To let a die be reground, the guide posts of a stamping tool come out of their steel plate and must return to exactly the same place; this sleeve is the seat for one post. It lives in a 40 H7 bore, 33 mm deep from the plate's face, ending on a ledge with a 34 mm hole. The post has a 1:10 taper on the diameter, 31.82 mm at the plate's face and narrowing inward, and a screw draws it in with 17.5 kN. In use the post carries 560 N sideways up to 132 mm from the face, and about 6.5 kN taps it out again, which must not bring the sleeve along. A year's production takes 1,200.

A taper ground straight into the plate would be soft and awkward to reach with a grinding wheel. A separate ring can be hardened and ground on its own, so I turn it from 100Cr6 tube, harden it and grind it inside and out.

The bore follows the post, from 31.82 mm at the face to 28.52 mm at the inner end. The sleeve fills the whole 33 mm depth and bottoms on the ledge, which takes the screw's pull.

Only friction in the bore resists the tapping-out force. The outside is 40.04 mm, an r5 fit, with an estimated hold of 12 kN at mid-tolerance that is still to be tested. That is with 27 µm of interference; the smallest sleeve in the largest bore has only 9 µm and by itself holds about 4 kN, less than the tapping-out force. But a post that has to be tapped out is still wedged in the sleeve and spreads it. At a friction of 0.11 the screw leaves it pressing outward with 17.5 / (0.11 + 0.05) = 109 kN, which is why freeing it takes (0.11 - 0.05) x 109 = 6.5 kN. By the thick-ring formula, with the plate counted only out to its nearest edge, 42 mm from the post's middle, about 0.6 of that push reaches the bore. At a friction of 0.1 there, it adds 0.1 x 0.6 x 109 = 6.5 kN, so the loosest sleeve holds about 10 kN against 6.5 kN and the r5 fit can stay. The test must include such a loose pair, with a post drawn in by its screw and tapped out. Over the last 2 mm the outside narrows by 0.5 mm a side, so the sleeve starts straight in its bore. The wall is 4.1 mm at the face and 5.7 mm where this lead-in starts, and the other edges have 0.5 mm chamfers.

CAD program (FreeCAD, mm):

```python
"""Taper sleeve."""

import FreeCAD as App
import Part
from FreeCAD import Vector

POST_D = 32.02
TAPER, TAPER_L, TAPER_SEAT = 1 / 10, 36, 34
BREAK = 0.5  # small chamfer of the turned pieces
SLEEVE_D, SLEEVE_L = 40, 33
SLEEVE_PRESS, SLEEVE_LEAD = 0.04, 2  # an r5 fit, and the length of its lead-in


def taper_r(depth):
    """Radius of the post's taper, so deep inside the sleeve."""
    return (POST_D - TAPER * (depth + TAPER_L - TAPER_SEAT)) / 2


r = (SLEEVE_D + SLEEVE_PRESS) / 2
bottom = Vector(taper_r(0), 0, 0)
top = Vector(taper_r(SLEEVE_L), 0, SLEEVE_L)
across = Vector(BREAK, 0, 0)
along = (top - bottom) * (BREAK / (top - bottom).Length)  # BREAK, measured on the slope of the bore

wall = Part.makePolygon([
    bottom + along,
    bottom + across,
    Vector(r - BREAK, 0, 0),
    Vector(r, 0, BREAK),
    Vector(r, 0, SLEEVE_L - SLEEVE_LEAD),
    Vector(r - BREAK, 0, SLEEVE_L),
    top + across,
    top - along,
    bottom + along,
])
sleeve = Part.Face(wall).revolve(Vector(0, 0, 0), Vector(0, 0, 1), 360)

result = sleeve
Part.show(result)
```
